The dust bin of a robot vacuum is emptied through a front door, which must shut airtight against 1,500 Pa of suction.

- The bin's mouth is 114 mm wide and 35 mm high, with a flat land at least 5 mm wide all round.
- With the door shut, the gap between its inner face and the land is about 2.0 mm near the mouth's upper edge and grows to 2.3 mm toward the lower edge, because the bin's wall is drafted.
- The door hangs on small snap-in hinges and a light snap latch, so the seal may push with no more than 8 N.
- The seal stays on the door, clear of the mouth, and sees dust and daily opening.
- 100,000 are needed a year.

The uneven gap rules out a hard gasket: it has to close 2.0 and 2.3 mm alike, and push gently. I use soft polyurethane foam, 3.2 mm thick, which is squeezed by 0.9 to 1.2 mm, so it touches everywhere. It must be a fine-celled sealing grade that hardly lets air pass, and as soft as reckoned below: ordinary soft foam is open-celled, and squeezed by only a third it would let air through sideways, from the robot's inside into the bin. Closed-cell foam would be tight, but the air shut in its cells makes it too stiff: at 15 kPa, usual for a soft grade, the seal would push with 18 N. The leakage of the chosen grade must still be measured, at 1,500 Pa and the least squeeze of 0.9 mm.

The frame is 122 by 42.8 mm outside and 114 by 35 mm inside. Its sides are 4 mm wide, 3.8 mm along the top, which stays on the land and out of the mouth.

Its area is 122 × 42.8 − 114 × 35 = 1,230 mm². At about 5 kPa the foam pushes with 6 N, within what the latch may carry.

The shape is flat, so it is cut from sheet on a steel-rule die and glued to the door. Rounded corners, 2 mm outside and 1 mm inside, make it less likely to peel or tear there.

The part in CadQuery (millimetres):

```python
"""Door seal, drawn upside down: its top side, 3.8 wide, is at the lowest y. The face at z = 0 is glued to the door."""

import cadquery as cq

BIN_MOUTH_X, BIN_MOUTH_Z = (-78, 36), (20, 55)


def rect(x0, x1, y0, y1, r):
    return (
        cq.Sketch()
        .push([((x0 + x1) / 2, (y0 + y1) / 2)])
        .rect(x1 - x0, y1 - y0)
        .reset()
        .vertices()
        .fillet(r)
        .reset()
    )


def frame(outer, inner, thickness):
    opening = cq.Workplane("XY").placeSketch(inner).extrude(thickness)
    return cq.Workplane("XY").placeSketch(outer).extrude(thickness).cut(opening)


FOAM_T = 3.2

(x0, x1), (z0, z1) = BIN_MOUTH_X, BIN_MOUTH_Z

result = frame(rect(x0 - 4, x1 + 4, z0 - 3.8, z1 + 4, 2), rect(x0, x1, z0, z1, 1), FOAM_T)
```
